On a six-rotor drone the two middle motors must sit 19 mm above their arms, so that their propellers clear the neighbouring ones. This part stands between arm and motor. The arm's flat end is 27 mm wide and 10 mm thick, with an 8 mm hole on the motor axis and four 3.4 mm holes at 9 mm radius, at 0, 90, 180 and 270 degrees. The motor has four M3 threads, 4 mm deep, at 9.5 mm radius and 45 degrees to those, and needs an 8 mm wide relief under its shaft. It pulls up with 22 N, turns with up to 0.28 N m and gets warm, outdoors at up to 35 °C. Make 1,000 a year.

Heat from the motor rules out PETG, so the riser is printed in ASA. It is solid, because the motor screws squeeze it, and it is printed with the motor's seat on the bed.

The block is 27 mm square, like the arm's end. Long screws through everything would tie both joints together. Instead, short M3 screws hold the motor from below through 6.6 mm wells that stop 4 mm under the seat. An M3 x 8 with a 0.5 mm washer then engages 3.5 mm of the 4 mm thread.

Four other screws come up through the arm into heat-set inserts. The two patterns are 45 degrees apart, which leaves about 1.8 mm between a well and an insert's hole. A 7.6 mm spigot centres the riser in the arm's 8 mm hole. At full thrust each screw carries only 22 / 4 = 5.5 N.

CAD program (FreeCAD, mm):

```python
"""Motor riser."""

import math

import FreeCAD as App
import Part
from FreeCAD import Vector

FIT = 0.2  # printed and moulded fits, a side
LEAD_IN = 0.5
M3_CLEAR = 3.4
INSERT_D = 4
WASHER_POCKET = 6.6
MOTOR_R = 9.5
SHAFT_RELIEF = 8
MID_TIP_W = 27
MID_TIP_R = 6
RISER_H = 19
RISER_TOP, RISER_SCREW_R, RISER_SPIGOT, RISER_HOLE = 4, 9, 2, 7  # short screws hold the motor on the riser, and others the riser on the arm


def polar(radius, angle, z=0):
    """A point on a circle about the Z axis, with the angle in degrees."""
    a = math.radians(angle)
    return Vector(radius * math.cos(a), radius * math.sin(a), z)


riser = Part.makeBox(MID_TIP_W, MID_TIP_W, RISER_H, Vector(-MID_TIP_W / 2, -MID_TIP_W / 2, 0))
corners = [e for e in riser.Edges if abs(e.CenterOfMass.z - RISER_H / 2) < 0.01]
riser = riser.makeFillet(MID_TIP_R, corners)

spigot = Part.makeCylinder(SHAFT_RELIEF / 2 - FIT, RISER_SPIGOT, Vector(0, 0, -RISER_SPIGOT))
rim = [e for e in spigot.Edges if e.CenterOfMass.z < -RISER_SPIGOT + 0.01]
spigot = spigot.makeChamfer(LEAD_IN, rim)
riser = riser.fuse(spigot).removeSplitter()

# Shaft relief, from the top
cuts = [
    Part.makeCylinder(SHAFT_RELIEF / 2, RISER_H - RISER_TOP, Vector(0, 0, RISER_TOP)),
    Part.makeCone(SHAFT_RELIEF / 2, SHAFT_RELIEF / 2 + LEAD_IN, LEAD_IN, Vector(0, 0, RISER_H - LEAD_IN)),
]

# Holes and screws from below
for i in range(4):
    p = polar(MOTOR_R, 45 + 90 * i)
    cuts.append(Part.makeCylinder(M3_CLEAR / 2, RISER_H, p))
    cuts.append(Part.makeCylinder(WASHER_POCKET / 2, RISER_H - RISER_TOP, p))

    p = polar(RISER_SCREW_R, 90 * i)
    cuts.append(Part.makeCylinder(INSERT_D / 2, RISER_HOLE, p))
    cuts.append(Part.makeCone(INSERT_D / 2 + 0.3, INSERT_D / 2, 0.3, p))

for c in cuts:
    riser = riser.cut(c)

result = riser.removeSplitter()
Part.show(result)
```
